This piece ends a force-feedback glove's finger chain and draws the fingertip back with up to 25 N and holds it against up to 31 N, so it pulls on the liner as well as pressing. From its pivot, a 2 mm pin fixed in this piece, the fork round it has a 6.6 mm gap, outer faces 9.8 and 8.2 mm from the gap's middle, between which the finger is centred, end radii of 6.25 mm and a stop bar whose face lies 4 mm behind the pin when the piece is straight, and a 1 mm cord with up to 62 N arrives from the rear, 7 mm from the pin toward the finger. It takes a sewn-on dovetail shoe from the rear, 15 mm long, 12 wide at the foot and 9.4 at the neck, the foot 1.7 mm beyond its hollow's crown, with a sprung catch 2.8 mm wide and 0.6 high near its rear end, and a vibration disc of 7 by 2 mm with two leads, which enter the fork on its 9.8 mm side; the fingertip is about 18 mm wide, and 240 are needed a year.

Because it pulls, the grip on the shoe comes first. The groove's lips reach 1.1 mm under the foot on each side after 0.2 mm of play. The groove is closed by 2 mm at the front, and the pull draws the shoe against that end.

A neck 6 mm wide turns in the fork with 0.3 mm to each side. Its rear face, 4 mm behind the pin, meets the stop bar at straight. The pin is pressed into a 1.98 mm hole. The cord runs through a 1.2 mm hole that slopes forward through the neck and is knotted in front.

The vibration disc lies in a pocket that ends flush with the groove's floor, so the shoe covers it.

PETG is printed with the plate on end, so the layers run through the lips and no seam lies across their bending. The pin's hole is then reamed and the cord's drilled.

CAD program (build123d, mm):

```python
"""Finger nail plate."""

import math
from build123d import *

TOP, BOTTOM = 9.8, -8.2  # the fork's outer faces, from the middle of its gap
MIDDLE = (TOP + BOTTOM) / 2
KNUCKLE = 3.0
KNUCKLE_R = 5
LEAD = 0.3
STOP_X = -4
PIN_HOLE = 1.98
STAY_HOLE = 1.2
STAY_AT, STAY_SLOPE, STAY_GROOVE_W = (STOP_X, 7), 20, 1.4  # the cord (stay) enters the neck here, and is knotted in front of it
PAD_TOP = 6.6
NAIL_LIP = 2
NAIL_BEVEL = 0.8
PADS = {  # from x, to x, width, crown and radius of the hollow
    "Finger saddle": (-10, 6, 16, 9.1, 16), "Thumb saddle": (-8, 9, 20.8, 9.1, 21),
    "Finger nail plate": (-9, 10, 16, 10.9, 12), "Thumb nail plate": (-10.5, 16, 18, 10.9, 80)}
VIBRATOR_D, VIBRATOR_H, VIBRATOR_X = 7, 2, 3
POCKET_TOP, LEAD_Z = 7.2, 6
SHOES = {  # length, thickness, half width at the foot and at the neck, height of the slope between them
    "Shoe": (13, 0.8, 5.7, 4.1, 1.6),  # a saddle only presses on its shoe
    "Nail shoe": (15, 1.7, 6, 4.7, 0.8)}  # a nail plate pulls on it: its lips reach 1.1 under the foot, and the cord draws it against the groove's closed end
NAIL_SHOE_X = 0.5
SHOE_PLAY = 0.2
SHOE_LAND = 0.4
TONGUE_W = 2.8
CLICK_IN = 1.3
CLICK_L = 1.8
CLICK_H = 0.6
ON_END = (Align.CENTER, Align.CENTER, Align.MIN)
STAY_WAY, STAY_WAY_L = Pos(*STAY_AT) * Rot(0, 0, -STAY_SLOPE) * Rot(0, 90, 0), 10.5  # z runs forward through the nail plate's neck


def area(*corners):
    """A polygon that faces +z, whichever way its corners run."""
    turning = sum(a[0] * b[1] - a[1] * b[0] for a, b in zip(corners, corners[1:] + corners[:1]))
    return Face(Wire.make_polygon(corners if turning > 0 else corners[::-1]))


def layer(outline, z0, z1, mode=Mode.ADD):
    """Extrudes an outline between two heights, into the part that is being built."""
    extrude(Pos(0, 0, z0) * outline, amount=z1 - z0, dir=(0, 0, 1), mode=mode)


def rod(d, z0, z1, places=((0, 0),), mode=Mode.ADD):
    """Round bosses or holes along z."""
    for x, y in places:
        layer(Pos(x, y) * Face(Wire.make_circle(d / 2)), z0, z1, mode)


def lead_in(d, z, places, way, size=LEAD):
    """Chamfers the mouths of holes at height z; way is the side of the open air."""
    for x, y in places:
        add(Solid.make_cone(d / 2 + size, d / 2 - 0.1, size + 0.1, Plane((x, y, z), z_dir=(0, 0, -way))), mode=Mode.SUBTRACT)


def dovetail(name, play=0.0):
    """A shoe's section, about the crown of its hollow."""
    _, thick, foot, neck, slope = SHOES[name]
    side = [(-thick, foot + play), (SHOE_LAND - thick, foot + play), (SHOE_LAND + slope - thick, neck + play), (3, neck + play)]
    return Plane.YZ * area(*side, *((y, -z) for y, z in side[::-1]))


def shoe_of(pad_name):
    """The shoe that a pad takes, and its place there."""
    x0, x1, _, crown, _ = PADS[pad_name]
    return ("Nail shoe", Pos(NAIL_SHOE_X, crown, MIDDLE)) if "nail" in pad_name else ("Shoe", Pos((x0 + x1) / 2, crown, MIDDLE))


def pad(name, lip_w, bevel=0.0):
    """A block that lies on the finger, hollowed to fit it, with the groove for its shoe."""
    x0, x1, width, crown, radius = PADS[name]
    lip = crown + radius - math.sqrt(radius ** 2 - (width / 2 - lip_w) ** 2)
    with BuildSketch(mode=Mode.PRIVATE) as side:
        add(area((x0, PAD_TOP), (x1, PAD_TOP), (x1, lip), (x0, lip)))
        fillet(side.vertices().group_by(Axis.Y)[0].sort_by(Axis.X)[-1], 3)
        chamfer(side.vertices().group_by(Axis.Y)[0].sort_by(Axis.X)[0], 1)
    layer(side.sketch, MIDDLE - width / 2, MIDDLE + width / 2)
    for way_out in (1, -1) * bool(bevel):
        edge = MIDDLE + way_out * width / 2
        extrude(Plane.YZ * area((lip - bevel, edge), (lip, edge), (lip, edge - way_out * bevel)), amount=x1 - x0, both=True, mode=Mode.SUBTRACT)
    with Locations(Pos(0, crown + radius, MIDDLE) * Rot(0, 90, 0)):
        Cylinder(radius, 60, mode=Mode.SUBTRACT)
    shoe, place = shoe_of(name)
    length, thick, *_ = SHOES[shoe]
    extrude(place * Pos(length / 2, 0) * dovetail(shoe, SHOE_PLAY), amount=x1 - x0, dir=(-1, 0, 0), mode=Mode.SUBTRACT)
    with Locations(place * Pos(CLICK_IN - length / 2, -thick)):
        Box(CLICK_L, 2 * CLICK_H + 0.1, TONGUE_W + 2 * SHOE_PLAY, mode=Mode.SUBTRACT)


name = "Finger nail plate"

with BuildPart() as nail:
    pad(name, NAIL_LIP, NAIL_BEVEL)
    rod(2 * KNUCKLE_R, -KNUCKLE, KNUCKLE)
    layer(area((STOP_X, 0), (KNUCKLE_R, 0), (KNUCKLE_R + 1.5, PAD_TOP + 0.5), (STOP_X, PAD_TOP + 0.5)), -KNUCKLE, KNUCKLE)
    rod(PIN_HOLE, -KNUCKLE, KNUCKLE, mode=Mode.SUBTRACT)
    lead_in(PIN_HOLE, KNUCKLE, [(0, 0)], 1)
    with Locations(Pos(VIBRATOR_X, POCKET_TOP) * Rot(-90, 0, 0)):  # a pocket, and a way out for its leads
        Cylinder(VIBRATOR_D / 2 + 0.1, 6, align=ON_END, mode=Mode.SUBTRACT)
    left, right, floor = VIBRATOR_X - 0.6, VIBRATOR_X + 0.6, POCKET_TOP + VIBRATOR_H
    layer(area((left, POCKET_TOP), (right, POCKET_TOP), (right, floor), (left, floor)), 0, LEAD_Z, Mode.SUBTRACT)
    layer(area((left - 1, 5), (right + 1, 5), (right + 1, floor), (left - 1, floor)), LEAD_Z - 1.4, LEAD_Z + 0.6, Mode.SUBTRACT)
    with Locations((STOP_X, STAY_AT[1] + STAY_HOLE / 2)):  # the cord lies in a groove, and passes through the neck
        Box(10, STAY_HOLE + 1, STAY_GROOVE_W, align=(Align.MAX, Align.MAX, Align.CENTER), mode=Mode.SUBTRACT)
    with Locations(STAY_WAY * Pos(0, 0, STAY_WAY_L / 2 + 0.5)):
        Cylinder(STAY_HOLE / 2, STAY_WAY_L + 2, mode=Mode.SUBTRACT)

result = nail.part
```
